Inside a drone's tubular arm, an M3 screw crosses the 27 mm bore on its diameter, and two power leads of 4.3 mm and a signal lead of 2.5 mm have to pass it. This part keeps the leads from chafing on the screw's thread while the motor shakes the arm, and it must be in place before the screw goes in. Each aircraft has six arms, so 600 are needed a year for outdoor use.

The screw needs a smooth cover, and the cover needs something to hold it in line with the screw's hole. I join the two: a ring that fits the tube's bore, with a sleeve across its middle. A cross sleeve inside a ring is awkward to machine but simple to print in PA12 powder.

The ring is 26.8 mm outside, which leaves 0.1 mm all round for adhesive, and 12 mm long so that it sits straight. Its wall is only 1.2 mm, to keep the way open. The sleeve is 7 mm across with a 3.4 mm hole, so 1.8 mm of nylon lies between thread and leads.

On each side of the sleeve the passage is 8.7 mm wide at the middle. One power lead goes through each, and the signal lead fits beside either.

The model, in CadQuery:

```python
"""Lead guide. A ring in the tube's bore with a sleeve round the pin screw; the leads pass on both sides."""

import cadquery as cq

CLEAR = {2: 2.4, 3: 3.4, 4: 4.5, 6: 6.6, 8: 9}  # ISO 273 clearance holes
TUBE_BORE = 27
GLUE_GAP = 0.1
GUIDE_L, GUIDE_WALL, GUIDE_BOSS_D = 12, 1.2, 7  # it keeps the leads off the pin screw


outer = TUBE_BORE / 2 - GLUE_GAP
envelope = cq.Workplane("YZ").circle(outer).extrude(GUIDE_L / 2, both=True)
ring = (
    cq.Workplane("YZ")
    .circle(outer)
    .circle(outer - GUIDE_WALL)
    .extrude(GUIDE_L / 2, both=True)
)
bore = cq.Workplane("XY").circle(CLEAR[3] / 2).extrude(TUBE_BORE / 2, both=True)

guide = (
    cq.Workplane("XY")
    .circle(GUIDE_BOSS_D / 2)
    .extrude(TUBE_BORE / 2, both=True)
    .intersect(envelope)
    .union(ring)
    .cut(bore)
)

result = guide
```
